A bundle of air hoses and cables, 56 mm across, swings about on top of a robot's forearm as the wrist moves. We need an eye that holds it in one place, lets it slide, and lets the lines fan out in front without a kink. A thousand are needed a year.

The datum is the eye's centre, on the face of an 8 mm steel bracket behind it. The bracket holds it at one side only, by two M8 × 30 screws from behind, at a radius of 112 mm and 32° apart. The bundle comes in through the bracket's side and leaves forward. It rubs all day, in abrasive dust and some coolant, and must not be cut or worn by the edge. Keep within 280 mm across and 60 mm deep.

Hoses that rub all day need a slippery surface that takes up little water and cannot rust. Acetal does both and turns cleanly; with round surfaces throughout, it needs no mould.

- The throat is 74 mm, 9 mm clear of the bundle all round, so lines slide but stay in place.
- Behind, the bore opens to 92 mm in a quarter round of 9 mm radius. In front it opens in one of 34 mm, which runs out into the front face at 142 mm across, so the lines can spread out to any side. A bevel behind and a flare of straight slopes to 216 mm in front would leave sharp corners, and lines that rub there all day would wear and could kink: the wall would turn by 65° at the front of the throat, 45° behind it and 67° at the front rim.
- The ring is 264 mm across and 50 mm deep. The screw radius of 112 mm asks for that diameter: it leaves 16 mm of plastic outside each M8 hole, and 6.8 mm at the back face, up to the rounded corner of the bevel.
- The threads are 24 mm deep, three diameters, because plastic threads are weak. The screws reach 22 mm into them.
- The outer edges are bevelled, front and back, and the bevels' corners rounded to 3 mm radius, for hoses that swing against them.

The part in CadQuery (millimetres):

```python
"""Guide ring."""

import math
import cadquery as cq


def polar(r, angle):
    return r * math.cos(math.radians(angle)), r * math.sin(math.radians(angle))


RING_D = 264
RING_W = 50
RING_SCREWS = [polar(112, 200), polar(112, 232)]  # as seen from below
THROAT_D = 74
THREAD, PITCH, DEPTH = 8, 1.25, 24
CORE = 6.8

GUIDE_RING = [
    (THROAT_D / 2, 0),
    (RING_D / 2 - 8, 0),
    (RING_D / 2, 8),
    (RING_D / 2, RING_W - 14),
    (RING_D / 2 - 4, RING_W - 4),
    (RING_D / 2 - 13, RING_W),
    (THROAT_D / 2, RING_W),
]

ring = (
    cq.Workplane("XZ")
    .polyline(GUIDE_RING)
    .close()
    .revolve(360, (0, 0), (0, 1))
    .edges("%CIRCLE")
    .filter(lambda e: e.radius() > THROAT_D)
    .fillet(3)
)

# the throat, with a quarter round behind it and one in front
ring = ring.faces("<Z").edges(cq.selectors.RadiusNthSelector(0)).fillet(9)
ring = ring.faces(">Z").edges(cq.selectors.RadiusNthSelector(0)).fillet(34)

# tapped holes from the back: thread, core and drill tip
core_depth = DEPTH + 2 * PITCH
tapped = (
    cq.Workplane("XZ")
    .polyline([
        (0, 0),
        (THREAD / 2, 0),
        (THREAD / 2, DEPTH),
        (CORE / 2, DEPTH),
        (CORE / 2, core_depth),
        (0, core_depth + 0.3 * CORE),
    ])
    .close()
    .revolve(360, (0, 0), (0, 1))
)
for x, y in RING_SCREWS:
    ring = ring.cut(tapped.translate((x, -y, 0)))

result = ring
```
